In a robot's wrist joint this part stands between the greased gear and the motor. It carries the rotor's front bearing and keeps the grease out.

Heights are from the housing's shoulder, plus toward the motor.
- Housing seat: 69.5 H7, from −3 to 0. The part reaches it through a longer 70 mm bore. Beyond the shoulder the housing's bore is 50 mm.
- Gear unit: presses on the part at −3 with an O-ring of 56 to 58.6 mm diameter. Eight M3 screws pass from the gear into the housing on a 64 mm circle, the first at 22.5°.
- The gear's own opening is 34.8 mm wide, from −3.5 down.
- Shaft: 25 mm, 3,030 rpm, with a hard track for a 25 × 32 × 4 seal from −3 to +1.
- Bearing 25 × 37 × 7: from +2 to +9, with a 1 mm shim behind it.
- Motor winding: begins at +10.
- 1,800 a year.

Bearing and seal must share one centre with the housing, so I turn both seats and the rim in one piece of 6061 and then drill the eight holes.

The rim is 69.46 mm across, so it falls freely through the 70 mm bore and finds its seat only at the end. A thin disc in a close bore likes to jam when tilted. I chamfer both edges and leave a land of 2 mm. Its diagonal is √(69.46² + 2²) = 69.49 mm, still under 69.5, so it can't wedge at any angle. That makes 69.46 mm the upper limit, and 69.44 mm the lower: a g6 rim could measure 69.49 mm, and its diagonal of 69.52 mm would jam.

The flange is 3 mm thick and is clamped between gear and housing by the gear's own screws; it needs none itself. Its front face is flat under the O-ring. A 44 mm hub with a 3.5 mm wall holds the bearing and ends at +8.5, clear of the winding. The seal sits in front, behind a lip with 1 mm of room round the shaft.

CAD program (build123d, mm):

```python
"""Small front plate. The housing's shoulder lies at z = -29, and z points toward the motor."""

import math
from types import SimpleNamespace
from build123d import *

JOINT_GAP = 0.5  # between a barrel and what it turns
FIT = 0.02  # on the rim's radius: 69.44 to 69.46 across, in 69.5 H7
LEAD = 0.5  # lead-in chamfer
BREAK = 0.3  # small chamfer
CLEAR = {2.5: 2.9, 3: 3.4, 4: 4.5, 6: 6.6, 8: 9}  # ISO 273
POST_GAP = 0.2
CAP_DECK = 6.8
HOLDER_PILLAR = 30
BOARD_PILLAR = 15  # the board has pillars of its own, clear of the cap's
BOARD_T, PLATE_T, BEARING_W = 1.6, 6, 7
SEAL_W = 4
PILOT = 2
REAR_PILOT = 2.5
RUN_GAP = 0.5
REGISTER_STEP = 0.25  # the front plate falls freely through the gear's bore to a short seat of its own
CAM_WALL = 8.5
SHIM_T = 1
STAR_T = 1.5
THRUST_T = 1
LINING_T = 1
NUT_WEB = 1.5
RING_T, RING_GAP, POLE_PAIRS = 2, 1.3, 32  # encoder rings, their distance from the board (0.4 over the chips) and their outer track
HUB_H = 7
TUBE_STOP = 1.5
TUBE_NOSE = 2.5
HOLDER_T = 1.5


def joint_sizes(pick):
    """A joint's sizes, large or small. z is its axis, from the middle of the branch toward the cap; the branch points along x."""
    s = SimpleNamespace(name=pick("Large", "Small"))
    s.barrel_r, s.mouth_r, s.cap_r, s.belly = pick(62.5, 41.5), pick(59, 39.5), pick(61.5, 41), 10
    s.mouth, s.seam = pick(-70, -59), pick(51, 43)
    s.branch, s.branch_r, s.blend = pick(77, 54), pick(57, 38.5), pick(4, 3)
    s.band_w, s.band_r, s.band_crown = pick(11, 9), pick(57.5, 38.5), 0.7
    s.cap_edge, s.disc_r, s.pillar_r = pick(6, 5), pick(48, 27.5), pick(53, 32)
    s.collar_r, s.spigot_r, s.dish_r = pick(55.5, 36.5), pick(50, 32), pick(43, 26)  # coupling
    s.screw, s.coupling_n, s.coupling_l = pick(4, 3), pick(20, 8), pick(12, 10)
    s.screw_z, s.key_d, s.key_l = s.band_w / 2, pick(5, 4), pick(12, 10)  # its screws and its pin
    s.lip_r, s.cap_bore = pick(59.4, 38.6), pick(56.5, 36)
    s.room_r, s.sleeve_r, s.boss_circle, s.floor_t = pick(58, 37.5), pick(47, 28.5), pick(48, 30.5), pick(10.5, 8)
    s.ribs, s.way_w, s.slot_w = pick((105, 135, 165, 195, 225, 255), (90, 135, 180, 225, 270)), pick(20, 12), pick(17, 9)
    # Strain wave gear, silk-hat unit of size 25 or 14 with its crossed roller bearing
    s.gear_r, s.ring_r, s.race_r, s.tooth_r, s.cam_r = pick(55, 35), pick(42.5, 25), pick(45, 27), pick(31.3, 18), pick(30.4, 17.3)
    s.ring_w, s.roller_w, s.hat_t = pick(12, 8), pick(19, 13.5), pick(3, 2)
    s.gear_circle, s.ring_circle, s.gear_n, s.gear_turn = pick(51, 32), pick(38.5, 22), pick(12, 8), pick(0, 22.5)
    s.gear_l, s.ring_l, s.web_t, s.front_t, s.front_land = pick(35, 25), pick(12, 10), pick(6, 4.5), pick(4, 3), pick(2.5, 2)
    s.cam_screw, s.cam_circle, s.cam_web, s.cam_bore = pick(3, 2.5), pick(14, 9.25), pick(10, 10.5), pick(11, 7)
    s.cam_hub, s.well_r, s.flange_boss, s.flange_nose = pick(20, 13), pick(23.5, 17), pick(27, 19), pick(12, 9)
    s.ring_cord, s.hat_cord, s.track_r, s.mouth_seat = pick(33, 18.5), pick(46, 28), pick(52.5, 32.5), pick(56.5, 36)  # radii of its seals
    s.gear_average, s.gear_peak = pick(140, 14), pick(204, 36)  # N m
    # Frameless motor 85 x 23 or 50 x 14, sealed bearings 61807 or 61805
    s.stator_r, s.gap_r, s.rotor_bore, s.stack, s.coil, s.coil_r = pick(42.5, 25), pick(31.5, 17.5), pick(25.5, 13), pick(23, 14), pick(5.5, 4), pick(40.3, 23.4)
    s.neck_r, s.journal_r, s.bearing_r, s.seal_r = pick(41, 24), pick(17.5, 12.5), pick(23.5, 18.5), pick(21, 16)
    s.motor_torque, s.motor_amps, s.amps, s.peak_amps = pick(2.4, 0.42), pick(21, 4.4), pick(19, 3), pick(28, 6)  # the motor's rating; the drive's limits, without end and for 2 s
    s.tube_r, s.nose_r, s.tube_seat, s.tube_bore, s.shaft_bore = pick(11, 7.5), pick(10, 7), pick(10, 6.75), pick(9, 6), pick(11.75, 8)
    s.tube_press = pick(0.02, 0.015)  # on the radius, u6 in H7: it still grips when the flange is warm
    s.tail_r, s.flat_r = pick(15, 10), pick(14, 9.3)
    s.pin_circle, s.star_arms, s.star_root, s.star_fillet = pick(30, 24), pick(3, 4), pick(9, 6.5), pick(7, 3)
    s.encoder_r, s.pole_w, s.track_gap = pick(22.25, 16.75), pick(2, 1.5), pick(4, 3.6)  # rings for the readers iC-MU200 and iC-MU150
    s.reader_r = POLE_PAIRS * s.pole_w / math.pi - s.track_gap / 2  # midway between the two tracks
    s.branch_socket, s.tube_socket, s.motor_socket = pick((43, 62), (28, 62)), pick((42, 148), (27, 145)), pick((46, -84), (30, -85))  # radius and angle on the board
    s.board_angles = pick((55, 160, 208), (97, 208, 303))  # its pillars; the large board's stand by the bus sockets, and the heat block holds its far side
    # Heights, from the output end up
    s.face = s.mouth - JOINT_GAP
    s.ring_z = s.face + pick(5, 4)
    s.roller_z = s.ring_z + s.ring_w
    s.hat_z = s.roller_z + s.roller_w
    s.front_z = s.hat_z + s.hat_t
    s.seat_z = s.front_z + s.front_t
    s.floor_z = s.seat_z + s.floor_t
    s.seal_z = s.front_z + pick(-3.5, 0)
    s.bearing_z = s.seal_z + SEAL_W + SHIM_T
    s.stack_z = s.bearing_z + BEARING_W + pick(2, 5)
    s.shoulder_z = s.stack_z + s.stack
    s.rear_z = s.shoulder_z + pick(10, 7.5)
    s.deck_z, s.journal_z = s.rear_z + PLATE_T, pick(s.rear_z - REAR_PILOT, s.shoulder_z)
    s.clutch_z, s.board_z = s.deck_z + 0.5, s.deck_z + BOARD_PILLAR
    s.star_z = s.clutch_z + THRUST_T + LINING_T
    s.wave_z = s.star_z + STAR_T + LINING_T + THRUST_T
    s.shaft_z, s.tail_z = s.roller_z + RUN_GAP, s.board_z - RING_GAP - RING_T - NUT_WEB
    s.encoder_z = s.board_z + BOARD_T + RING_GAP
    s.cam_z = s.shaft_z + PILOT
    s.web_z, s.well_z, s.neck_z = s.ring_z - s.web_t, s.ring_z - RUN_GAP - SEAL_W, s.cam_z + CAM_WALL + 1
    s.tube_z, s.tube_top = s.face - s.band_w + TUBE_STOP, s.encoder_z + HUB_H + TUBE_NOSE
    s.holder_z = s.deck_z + HOLDER_PILLAR
    s.cap_pillar = pick(15, 12)
    s.ledge_z = s.holder_z + HOLDER_T + s.cap_pillar + POST_GAP
    s.top = s.ledge_z + CAP_DECK
    s.key_slot = 1.5 * s.key_d + 0.5
    s.plate_r, s.way_r, s.front_r, s.cam_pilot = s.room_r - 1, (s.sleeve_r + s.room_r) / 2, s.gear_r - REGISTER_STEP, s.journal_r - 1
    return s


SMALL = joint_sizes(lambda large, small: small)
DOWN = (Align.CENTER, Align.CENTER, Align.MAX)


def polar(r, angle, z=0):
    return Vector(r * math.cos(math.radians(angle)), r * math.sin(math.radians(angle)), z)


def spaced(count, first=0):
    return [first + 360 * k / count for k in range(count)]


def circle_of(r, angles, z, flip=False):
    """Places on a bolt circle; their z points out of the face."""
    return [Pos(polar(r, a, z)) * Rot(180 * flip, 0, 0) for a in angles]


def contour(corners):
    """Points of a closed outline. A corner's third number is its chamfer, or its radius if negative; an arc's end carries its centre."""
    points = []
    for before, here, after in zip(corners[-1:] + corners[:-1], corners, corners[1:] + corners[:1]):
        p, size = Vector(*here[:2]), here[2] if len(here) > 2 else 0
        a, b = (Vector(*before[:2]) - p).normalized(), (Vector(*after[:2]) - p).normalized()
        if size > 0:
            points += [(p + a * size, None), (p + b * size, None)]
        elif size < 0:
            half = math.radians(a.get_angle(b)) / 2
            back = -size / math.tan(half)
            points += [(p + a * back, None), (p + b * back, p - (a + b).normalized() * size / math.sin(half))]
        else:
            points.append((p, None))
    return points


def section(corners, plane=Plane.XZ):
    points = contour(corners)
    with BuildSketch(plane) as sketch:
        with BuildLine():
            for (a, _), (b, centre) in zip(points[-1:] + points[:-1], points):
                if centre is None:
                    Line(a, b)
                else:
                    ThreePointArc(a, centre + ((a + b) / 2 - centre).normalized() * (a - centre).length, b)
        make_face()
    return sketch.sketch


def drill(places, d, depth):
    with Locations(*places):
        Cylinder(d / 2, depth, align=DOWN, mode=Mode.SUBTRACT)


def front_plate_section(s):
    """Its rim's land is so short that it can't wedge in its seat at any tilt."""
    lip, low, top, hub, rim = s.journal_r + 1, s.seal_z - 1.5, s.bearing_z + BEARING_W, s.bearing_r + 3.5, s.front_r - FIT
    nose = min(hub, s.cam_r - 0.3)
    return [(lip, low), (nose, low, BREAK), (nose, s.front_z), (rim, s.front_z, s.front_t - s.front_land - LEAD), (rim, s.seat_z, LEAD), (hub, s.seat_z), (hub, top - 0.5, BREAK),
            (s.bearing_r, top - 0.5, LEAD), (s.bearing_r, s.seal_z + SEAL_W), (s.seal_r, s.seal_z + SEAL_W, BREAK), (s.seal_r, s.seal_z), (lip, s.seal_z)]


s = SMALL

with BuildPart() as piece:
    revolve(section(front_plate_section(s)), Axis.Z)
    drill(circle_of(s.gear_circle, spaced(s.gear_n, s.gear_turn), s.seat_z), CLEAR[s.screw], s.front_t)

result = piece.part
```
